The lower right wall of an electrical cabinet must close a space 380 mm deep and 625 high, meeting floor, front and back sheets and, edge to edge along its top, the wall sheet above, and let the cooling air out. From the cabinet's lower front edge, a fan blows filtered air in through the left wall 937 mm up and 292 back, and the devices to be cooled hang on a rear plate between 95 and 585 mm up. The outlet takes a bought filter grille 116 mm square, with M4 screws on an 82.5 mm square; grinding dust surrounds the cabinet, and 40 are built a year.

Where the air leaves is the one real choice here. It enters high on the left, so I put the outlet low on the right: 250 mm up and in the middle of the depth. The air then has to cross the cabinet and pass down over the devices. An outlet near the top would let it slip straight across above them.

The hole is 88 mm round, which stays inside the 82.5 mm screw square's corners and under the grille's frame. Four 4.5 mm holes take the M4 screws.

The rest is a plain 380 x 625 mm rectangle of 2 mm DC01, laser-cut and flat. It needs no folds, because the sheets that it is welded to stiffen its edges.

CAD program (build123d, mm):

```python
"""Console right side. x runs back from the cabinet's front edge; y runs up from the shop floor, 50 mm below the cabinet's lower edge."""

from build123d import *

SHEET = 2
CLEAR = {4: 4.5, 5: 5.5, 6: 6.6, 8: 9, 10: 11, 12: 13.5, 16: 17.5, 20: 22}
CONSOLE_D = 380
CASTOR_H = 50
CONSOLE_SIDE = [(CONSOLE_D, CASTOR_H), (CONSOLE_D, 1100), (272, 1150), (104, 903), (-185, 812), (-185, 752), (0, 675), (0, CASTOR_H)]
OUTLET_AT = (190, 300)
FAN_HOLE = 88
FAN_SCREWS = 82.5
CUT = Mode.SUBTRACT


def rect(x0, x1, y0, y1, r=0):
    return [(x0, y0, r), (x1, y0, r), (x1, y1, r), (x0, y1, r)]


def centred(length, width, r=0, at=(0, 0)):
    return rect(at[0] - length / 2, at[0] + length / 2, at[1] - width / 2, at[1] + width / 2, r)


def outline(corners):
    """A closed sketch through corners (x, y) or (x, y, radius)."""
    area = sum(a[0] * b[1] - a[1] * b[0] for a, b in zip(corners, corners[1:] + corners[:1]))
    with BuildSketch(mode=Mode.PRIVATE) as sketch:
        Polygon(*[c[:2] for c in corners[::1 if area > 0 else -1]], align=None)
        for x, y, radius in (c for c in corners if len(c) == 3 and c[2]):
            fillet(sketch.vertices().sort_by_distance((x, y, 0))[0], radius)
    return sketch.sketch


OUTLET_HOLES = [c[:2] for c in centred(FAN_SCREWS, FAN_SCREWS, at=OUTLET_AT)]
DESK_SEAM = (CONSOLE_D, CONSOLE_SIDE[6][1])
BASE_SIDE = [CONSOLE_SIDE[0], DESK_SEAM, *CONSOLE_SIDE[6:]]
corners = BASE_SIDE
thick = SHEET
holes = {FAN_HOLE: [OUTLET_AT], CLEAR[4]: OUTLET_HOLES}
windows = ()

with BuildPart() as piece:
    with BuildSketch():
        add(outline(corners))
        for window in windows:
            add(outline(window), mode=CUT)
        for d, centres in (holes or {}).items():
            with Locations(*centres):
                Circle(d / 2, mode=CUT)
    extrude(amount=thick)

result = piece.part
```
